A laser robot hangs under the middle of this beam, and any twist of the beam moves the cut: the nozzle works 1.52 m below the beam's underside and may stray by 0.2 mm in all. From the middle of its underside, the beam rests on two columns 400 mm square, centred at ±2,320 mm; carries the arm's 560 x 410 mm mounting plate at the middle; has a vented plate, 390 x 490 x 10 mm, welded all round onto each end to keep it square over the columns; and takes M12 hanger studs 165 mm behind the centreline, at ±490 and ±1,190 mm. The arm weighs 2 kN and adds up to 2,440 N m in any direction in normal work; cladding leaves 500 mm of width and 700 mm of height, and 50 beams are needed a year.

Twist governs here, so the section must be closed. I take a welding-grade S235 box, 400 wide, 500 high and 10 mm thick, sawn from stock in two lengths of 2,515 mm, with a 10 mm plate welded in between them.

Its torsion constant is 4×(390×490)²×10/1,760 = 8.3×10⁸ mm⁴. The moment splits between two halves of 2,320 mm, and each twists by 0.043 mrad at 2,440 N m. At the nozzle, 1.77 m below the axis, that is 0.08 mm, which leaves the rest of the 0.2 mm to columns and arm, provided that the section stays square at the middle. Sag is no concern: 2 kN in the middle bends it by about 0.03 mm.

The plate at the middle sees to that. Half the moment, 1,220 N m, racks the box, and the walls of a bare one resist with only 5.2×10⁵ N mm/rad per millimetre over some 3 m of beam: its corners would skew by about 0.8 mrad, the underside would tilt by half of that, and the nozzle would move by about 0.5 mm more, which misses the 0.2 mm. The plate, 400 x 500 mm, takes the racking as shear in its own plane, and skews by only 1.22×10⁶/(80,000×390×490×10) = 0.008 mrad, so the 0.08 mm holds. Both lengths are butt-welded to it all round, with the weld ground flush under the mounting plate. It needs no hole, as each half is vented at its end.

The width matches the columns and leaves 50 mm a side under the cladding. At 5,040 mm the ends are flush with the columns' outer sides, so the beam bears on their full width.

The four M12 holes for the studs are tapped straight through the lower wall, in a jig.

The part in build123d (millimetres):

```python
"""Girder. It is drawn along z from one end, with its section centred on the z axis; -Y is its underside and +X its back."""

import math
from dataclasses import dataclass
from build123d import *

CORE_X = 2320
CORE_W = 400
GIRDER_H = 500
GIRDER_WALL = 10
PROFILE_GROOVE = (8, 5)
PROFILE_CORNER = 2
PITCH = {2: 0.4, 3: 0.5, 4: 0.7, 5: 0.8, 6: 1, 8: 1.25, 10: 1.5, 12: 1.75, 16: 2, 20: 2.5}
WAY = {"+X": Vector(1, 0, 0), "-X": Vector(-1, 0, 0), "+Y": Vector(0, 1, 0), "-Y": Vector(0, -1, 0), "+Z": Vector(0, 0, 1), "-Z": Vector(0, 0, -1)}


def facing(way, at=(0, 0, 0)):
    """The plane through a point that looks along one of the six ways. Its x is X, or Y on a face that looks along X."""
    return Plane(at, x_dir=(0, 1, 0) if "X" in way else (1, 0, 0), z_dir=WAY[way])


def corners_of(w, h):
    return [(w / 2, h / 2), (-w / 2, h / 2), (-w / 2, -h / 2), (w / 2, -h / 2)]


def outline(points, plane=Plane.XY):
    """A sketch through points (x, y), or (x, y, radius) where the corner is rounded."""
    flat = [p[:2] for p in points]
    clockwise = sum(a[0] * b[1] - a[1] * b[0] for a, b in zip(flat, flat[1:] + flat[:1])) < 0
    with BuildSketch(plane) as sketch:
        Polygon(*(flat[::-1] if clockwise else flat), align=None)
        for x, y, radius in (p for p in points if len(p) == 3):
            fillet(sketch.vertices().sort_by_distance((x, y, 0))[0], radius)
    return sketch.sketch


def turned(profile, plane=Plane.XY):
    """The solid of a profile (radius, height) about a plane's normal."""
    profile = [p for p, before in zip(profile, profile[-1:] + profile) if p[:2] != before[:2]]
    return Solid.revolve(outline(profile, Plane.XZ).face(), 360, Axis.Z).moved(plane.location)


@dataclass
class Holes:
    """A pattern of holes in a face: "drill", "ream", "tap" (blind), "tap through", "counterbore" or "sink" (a blind drilling).
    countersink: the mouth of a drilled hole. run_out: how much deeper than the reamer the drill goes."""

    way: str
    at: tuple
    points: list
    d: float
    depth: float
    kind: str = "drill"
    countersink: float = 0
    run_out: float = 1

    def mouths(self):
        return [facing(self.way, self.at).from_local_coords(p) for p in self.points]

    def drilled(self):
        """The drill's diameter, and the depth to which it cuts in full."""
        if self.kind.startswith("tap"):
            return round(self.d - PITCH[self.d] + 0.01, 1), self.depth + 2 * PITCH[self.d] * (self.kind == "tap")
        return (self.d - 0.2, self.depth + self.run_out) if self.kind == "ream" else (self.d, self.depth)

    def cutters(self):
        d, depth = self.drilled()
        point = d / 2 * math.tan(math.radians({"tap": 20, "ream": 20, "sink": 31}.get(self.kind, 0)))
        mouth = (self.countersink or self.d) / 2
        hole = turned([(0, 0), (0, -depth - point), (d / 2, -depth), (d / 2, -self.depth), (self.d / 2, -self.depth), (self.d / 2, 0)] if point else [(0, 0), (0, -depth), (self.d / 2, -depth), (self.d / 2, self.d / 2 - mouth), (mouth, 0)])
        return [hole.moved(facing(self.way, p).location) for p in self.mouths()]

    def threads(self):
        return [{"male": False, "d": self.d, "pitch": PITCH[self.d], "from": list(p), "to": list(p - WAY[self.way] * self.depth)} for p in self.mouths()]


def machine(features):
    """Cuts a table of features out of the part that is being built."""
    for feature in features.values():
        add(feature.cutters(), mode=Mode.SUBTRACT)


@dataclass
class Bar:
    """A length of stock section, along z from 0: "box", "profile", "rect", "tube" or "round"."""

    kind: str
    length: float
    w: float
    h: float = 0
    wall: float = 0

    def grooved(self):
        """The outline and the hollow of an extruded profile with a groove along the middle of each face; the grooves have no undercut"""
        (half, depth), edge = (PROFILE_GROOVE[0] / 2, PROFILE_GROOVE[1]), []
        for k, (u, v) in enumerate(((1, 0), (0, 1), (-1, 0), (0, -1))):
            out, side = (self.h / 2, self.w / 2) if k % 2 else (self.w / 2, self.h / 2)
            face = [(out, PROFILE_CORNER - side), (out, -half), (out - depth, -half), (out - depth, half), (out, half), (out, side - PROFILE_CORNER)]
            edge += [(u * x - v * y, v * x + u * y) for x, y in face]
        return edge, corners_of(self.w - 2 * self.wall, self.h - 2 * self.wall)


def make_bar(bar, cuts=None):
    with BuildPart() as piece:
        with BuildSketch():
            if bar.kind == "box":
                RectangleRounded(bar.w, bar.h, 2 * bar.wall)
                RectangleRounded(bar.w - 2 * bar.wall, bar.h - 2 * bar.wall, bar.wall, mode=Mode.SUBTRACT)
            elif bar.kind == "profile":
                edge, hollow = bar.grooved()
                Polygon(*edge, align=None)
                Polygon(*hollow, align=None, mode=Mode.SUBTRACT)
            elif bar.kind == "rect":
                Rectangle(bar.w, bar.h)
            else:
                Circle(bar.w / 2)
                if bar.wall:
                    Circle(bar.w / 2 - bar.wall, mode=Mode.SUBTRACT)
        extrude(amount=bar.length)
        machine(cuts or {})
    return piece.part


GIRDER = Bar("box", 2 * CORE_X + CORE_W, CORE_W, GIRDER_H, GIRDER_WALL)
GIRDER_CUTS = {"hanger studs": Holes("-Y", (165, -GIRDER_H / 2, GIRDER.length / 2), [(0, x) for x in (-1190, -490, 490, 1190)], 12, GIRDER_WALL, "tap through")}


def point(frame, at=(0, 0, 0)):
    return [round(v, 4) for v in (frame * Pos(*at)).position]


with BuildPart() as girder:
    add(make_bar(GIRDER))
    # The plate between the two lengths keeps the section square under the arm's moment; the weldment is drawn as one
    with BuildSketch(Plane.XY.offset((GIRDER.length - GIRDER_WALL) / 2)):
        RectangleRounded(CORE_W, GIRDER_H, 2 * GIRDER_WALL)
    extrude(amount=GIRDER_WALL)
    machine(GIRDER_CUTS)

result = girder.part
```
